At the end of each throw, the crank of a 200 A switch lands on a polyurethane buffer. Two such buffers, for ON and OFF, each need a post on the side wall. Distances are from the inner face of the wall's frame.

- Wall: 3 mm frame and 1.5 mm sheet together, with a 14.2 mm hole.
- Buffer: 30 mm outside, 12 mm bore, 12 mm long. Its middle must stand at 19.5 mm, in line with the 10 mm thick crank.
- Static load: the spring holds the crank on the buffer with up to 12.6 N·m, at 37 mm from the crank's axis.
- Blow: an estimated 6.4 J a throw, sideways on the buffer.
- Room: between wall and buffer, a moving slide comes within 11.2 mm of the post's axis.
- Worn buffers must be replaceable.
- 8,000 operations; 3,000 posts a year.

The post has to put a soft ring exactly in the crank's path and survive being hit through it. A collar 13.5 mm long sets the buffer's distance, so the 12 mm ring overlaps the crank's edge by 1 mm on both sides.

The collar is 20 mm across. That gives the post a broad foot on the frame and still lets the slide pass with 1.2 mm to spare.

The weakest section is the 14 mm tail at the frame. The spring's 12.6 N·m at 37 mm is 340 N, and 340 x 19.5 / 269 mm³ = 25 MPa. The blow is much harder than this steady push; S355 leaves a factor of about 14 for it before yield, to be proved by test.

The post is turned from S355 because its tail is spun over behind the wall, and a soft steel spreads without splitting. The buffer sits on a 12 mm shank behind a retaining ring in a 9 mm groove, so it can be changed.

CAD program (FreeCAD, mm):

```python
"""Stop stud."""

import FreeCAD as App
import Part
from FreeCAD import Vector

WIDTH = 432
SHEET = 1.5
FRAME_T = 3
LEVER = 4
BOX_X = WIDTH / 2 - 2 * SHEET
PLAY = 0.3
HEAD_H = 1.5
HEAVY_COLLAR = 20
HEAVY_TAIL = 14
CRANK_RING = (18.5, 9, 1.1)  # DIN 6799: outside, groove, thickness
WALL_GRIP = SHEET + FRAME_T
FRAME_X = BOX_X - WALL_GRIP
LEVER_LIFT = 4
GUIDE_LIFT = 1
CRANK_T = 10
YOKE_W = 38
LEVER_X = FRAME_X - LEVER_LIFT - LEVER
YOKE_X = LEVER_X - 0.5  # outer face of yoke and drive arm
GUIDE_X = YOKE_X - YOKE_W / 2
CRANK_X = GUIDE_X + LEVER / 2 + GUIDE_LIFT
BUFFER_BORE = 12
BUFFER_L = 12
BUFFER_X = CRANK_X - (BUFFER_L - CRANK_T) / 2


def shoulders(steps, z=0):
    """Cylinders of (diameter, length), one on the other."""
    cylinders = []
    for d, length in steps:
        cylinders.append(Part.makeCylinder(d / 2, length, Vector(0, 0, z)))
        z += length
    return cylinders


def pivot(carries, d, clip_ring):
    """Steps of a pin that is grooved for a DIN 6799 ring."""
    return [(d, carries + PLAY), (clip_ring[1], clip_ring[2] + 0.05), (d, 2)]


steps = [(HEAVY_COLLAR, FRAME_X - BUFFER_X - BUFFER_L), *pivot(BUFFER_L, BUFFER_BORE, CRANK_RING)]
grip = WALL_GRIP
tail = HEAVY_TAIL
nose = 0.5
head_h = HEAD_H

head = tail + 2 * HEAD_H
cylinders = shoulders(steps) + shoulders([(head, head_h), (tail, grip)], -grip - head_h)
piece = cylinders[0].multiFuse(cylinders[1:]).removeSplitter()
top_edge = max(piece.Edges, key=lambda e: e.CenterOfMass.z)
piece = piece.makeChamfer(nose, [top_edge])

result = piece
Part.show(result)
```
